- Drives the hollow input shaft of the reducer that rolls a robot's wrist.
- Datum: the flange face of that shaft. It is 76 mm across, with a 44 mm spigot 6 mm long and six M5 threads on a 60 mm circle.
- Pinion: module 2, 19 teeth, 20° pressure angle, 85 mm from the axis. Its teeth run from −2 to +16 mm.
- Another shaft, 35 mm thick, passes through the middle at its own speed.
- A second pinion overlaps the gear's outline from +26 mm on; nothing may reach it, screw heads included.
- Torque at this gear: 70 N m at peak, both ways. Speed up to 1,300 rpm, in oil.
- Low backlash and long life, three shifts a day.
- 1,500 a year.

Centre distance and pinion fix the teeth: 2 × 85/2 − 19 = 66, a ratio of 3.47. The width is free. At 14 mm the gear sits inside the pinion's 18 with 2 mm over at each end, so small errors along the axis cost no contact.

The tooth force is 70 N m/0.066 m = 1.06 kN, which bends a tooth with about 90 MPa. Wear matters more than strength over years of reversing, so the steel is 16MnCr5, hobbed and then case-hardened.

The bore is 44 mm and ground, since it centres the gear on the spigot. Six M5 screws through 5.5 mm holes clamp it to the flange. Their friction carries over 200 N m, so there is no key and no play when the drive reverses. The gear is a plain disc without a hub, and with the screw heads it ends at +19 mm, short of the second pinion.

The model, in build123d:

```python
"""A4 gear."""

from collections import namedtuple
from math import acos, cos, hypot, pi, radians, sin, tan
from build123d import *

LEAD = 0.5
CLEAR = {3: 3.4, 4: 4.5, 5: 5.5, 6: 6.6, 8: 9, 10: 11, 12: 13.5, 16: 17.5, 20: 22, 24: 25}


def polar(r, angle):
    return r * cos(radians(angle)), r * sin(radians(angle))


def ring(pcd, count, start=0):
    return [polar(pcd / 2, start + 360 * k / count) for k in range(count)]


def spot(frame, x=0, y=0, z=0):
    return [round(v, 4) for v in (frame * Pos(x, y, z)).position]


def way(frame, x=0, y=0, z=0):
    return [round(v, 7) for v in ((frame * Pos(x, y, z)).position - frame.position).normalized()]


Bore = namedtuple("Bore", "at along d depth thread pitch thread_depth reamed countersink", defaults=(0, 0, 0, False, 0))


def drilled(points, z, sense, d, depth, frame=Pos(), reamed=False):
    """Holes that start at height z of the frame and run along its Z (sense 1) or against it (-1)."""
    return [Bore(spot(frame, *p, z), way(frame, z=sense), d, depth, reamed=reamed) for p in points]


def broken(profile):
    """The corners of a profile; a third number at a corner is a chamfer."""
    points = []
    for before, here, after in zip(profile[-1:] + profile, profile, profile[1:] + profile[:1]):
        corner = Vector(here[:2])
        ends = [corner + (Vector(p[:2]) - corner).normalized() * here[2] for p in (before, after)] if here[2:] else [corner]
        points += [(p.X, p.Y) for p in ends]
    return points


def turned(profile, angle=360):
    """A profile of (radius, z) revolved about Z."""
    return Solid.revolve(Face(Wire.make_polygon([(r, 0, z) for r, z in broken(profile)])), angle, Axis.Z)


def cut(*shapes):
    add(list(shapes), mode=Mode.SUBTRACT)


def drill(bores):
    """Cuts holes, each with its drill point, into the part that is being built."""
    tools = []
    for b in bores:
        mouth = [(b.thread / 2, -1), (b.thread / 2, b.thread_depth), (b.d / 2, b.thread_depth)] if b.thread else [(b.d / 2, -1)]
        if b.countersink:
            mouth[:1] = [(b.countersink / 2, -1), (b.countersink / 2, 0), (b.countersink / 2 - LEAD, LEAD)]
        tools.append(Plane(b.at, z_dir=b.along).location * turned([(0, -1), *mouth, (b.d / 2, b.depth), (0, b.depth + 0.3 * b.d)]))
    cut(*tools)


PRESSURE_ANGLE, BACKLASH = radians(20), 0.12
Gear = namedtuple("Gear", "module teeth z0 z1")


def tooth_gap(module, teeth, backlash=BACKLASH):
    """The gap between two involute teeth, centred on X."""
    pitch_r = module * teeth / 2
    base_r, root_r = pitch_r * cos(PRESSURE_ANGLE), pitch_r - 1.25 * module
    form_r = hypot(base_r, pitch_r * sin(PRESSURE_ANGLE) - module / sin(PRESSURE_ANGLE))
    flank = []
    for r in (form_r, pitch_r, pitch_r + 1.1 * module):
        roll = acos(base_r / r)
        angle = (pi * module / 2 + backlash) / (2 * pitch_r) + tan(roll) - roll - tan(PRESSURE_ANGLE) + PRESSURE_ANGLE
        flank.append((r * cos(angle), r * sin(angle)))
    with BuildSketch() as gap:
        with BuildLine():
            ThreePointArc((root_r, 0), (0.78 * root_r + 0.22 * flank[0][0], 0.75 * flank[0][1]), flank[0])
            ThreePointArc(*flank)
            Line(flank[-1], (pitch_r + 1.5 * module, 0))
            mirror(about=Plane.XZ)
        make_face()
    return gap.face()


def rim(gear):
    """The two outer corners of a gear's blank."""
    return [(gear.module * (gear.teeth + 2) / 2, z) for z in (gear.z0, gear.z1)]


def hob(gear):
    gap = Solid.extrude(Pos(0, 0, gear.z0) * tooth_gap(gear.module, gear.teeth), (0, 0, gear.z1 - gear.z0))
    cut(*[Rot(0, 0, 360 * (k + 0.5) / gear.teeth) * gap for k in range(gear.teeth)])


A4_GEAR_SCREWS = ring(60, 6)


def turned_and_drilled(profile, bores):
    with BuildPart() as part:
        add(turned(profile))
        drill(bores)
    return part.part


WRIST_GEAR = Gear(2, 66, 0, 14)
A4_GEAR_BLANK, A4_GEAR_BORES = [(22, 0, LEAD), *rim(WRIST_GEAR), (22, WRIST_GEAR.z1, LEAD)], drilled(A4_GEAR_SCREWS, 0, 1, CLEAR[5], WRIST_GEAR.z1 + 1)

with BuildPart() as part:
    add(turned_and_drilled(A4_GEAR_BLANK, A4_GEAR_BORES))
    hob(WRIST_GEAR)

result = part.part
```
